- A soft running surface for the free front wheel of a robot mower, which rolls at up to 0.6 m/s and swivels under load.
- Datum: the wheel's axis and its middle plane.
- It sits on a smooth hard plastic barrel: 100 mm in diameter in the middle, 99.4 mm at 27 mm to either side, then falling away. There are no flanges.
- The barrel is made of two halves, so the tread can go on from one end.
- The fork's crown passes 59 mm above the axis. Its legs are 120 mm apart.
- The axle should stand 55 to 58 mm above ground.
- Load: about 70 N, on turf, gravel and paving.
- Mud, water, sunlight.
- 40,000 a year.

With no flanges on the barrel, the ring has to hold itself. It is moulded in TPE with a bore of 97.8 mm in the middle and 97.2 mm at the ends, 2.2% under the barrel everywhere, and grips by its own stretch without adhesive.

It is 54 mm wide, the length of the barrel's gentle part. The outside is 112 mm as moulded and grows to about 114 mm when stretched, which leaves 2 mm under the fork's crown. The surface is crowned by 4.5 mm toward each edge. On paving only the middle touches, so the wheel scrubs less when it swivels; on turf the full width sinks in and carries. Twenty-four cross grooves, 1 mm deep in the middle, run out toward the edges.

The mould parts round the crown. The bore is 0.3 mm deeper in the middle, which soft TPE lets one strip off the core.

The part in build123d (millimetres):

```python
"""Castor tread."""

import math
from build123d import *

CASTOR_R = 56
CASTOR_TREAD = 27
CUT = Mode.SUBTRACT


def outline(points, z=0, inset=0, on=Plane.XY):
    """A sketch through corners (u, v) or (u, v, radius), z above its plane, with every side moved in by inset."""
    corners = [Vector(p[0], p[1], z) for p in points]
    turn = math.copysign(1, sum(a.cross(b).Z for a, b in zip(corners, corners[1:] + corners[:1])))
    edges, ends = [], []
    for k, p in enumerate(corners):
        a, b = (p - corners[k - 1]).normalized(), (corners[(k + 1) % len(corners)] - p).normalized()
        left = Vector(-a.Y - b.Y, a.X + b.X) / (1 + a.dot(b))
        p, hand = p + left * inset * turn, math.copysign(1, a.cross(b).Z)
        r = max(points[k][2] - inset * hand * turn, 0.3) if len(points[k]) > 2 and points[k][2] else 0
        run = r * abs(a.cross(b).Z) / (1 + a.dot(b))
        ends.append((p - a * run, p + (left - left.normalized()) * r * hand if r else None, p + b * run))
    for (start, middle, end), after in zip(ends, ends[1:] + ends[:1]):
        if middle is not None:
            edges.append(Edge.make_three_point_arc(start, middle, end))
        if (after[0] - end).length > 1e-6:
            edges.append(Edge.make_line(end, after[0]))
    return on * Face(Wire(edges))


def lofted(sketches, ruled=True):
    return Solid.make_loft([s.outer_wire() for s in sketches], ruled)


def around(count, *shapes, first=0):
    return [s.rotate(Axis.Z, first + k * 360 / count) for k in range(count) for s in shapes]


r, w = CASTOR_R, CASTOR_TREAD
crown = Edge.make_three_point_arc((r, 0, 0), (r - 1.2, 0, w / 2), (r - 4.5, 0, w))
with BuildPart() as tread:
    revolve(Face(Wire([crown, *Wire.make_polygon([(r - 4.5, 0, w), (48.6, 0, w), (48.9, 0, 0), (r, 0, 0)], close=False).edges()])), Axis.Z)  # 2.2% under the wheel's size
    groove = lofted([outline([(r - deep, 0), (r + 2, -2.2), (r + 2, 2.2)], z) for z, deep in ((0, 1), (w / 2, 2.2), (w - 3, 3.4))])
    add(around(24, groove, first=7.5), mode=CUT)
    add(tread.part.mirror(Plane.XY))

result = tread.part
```
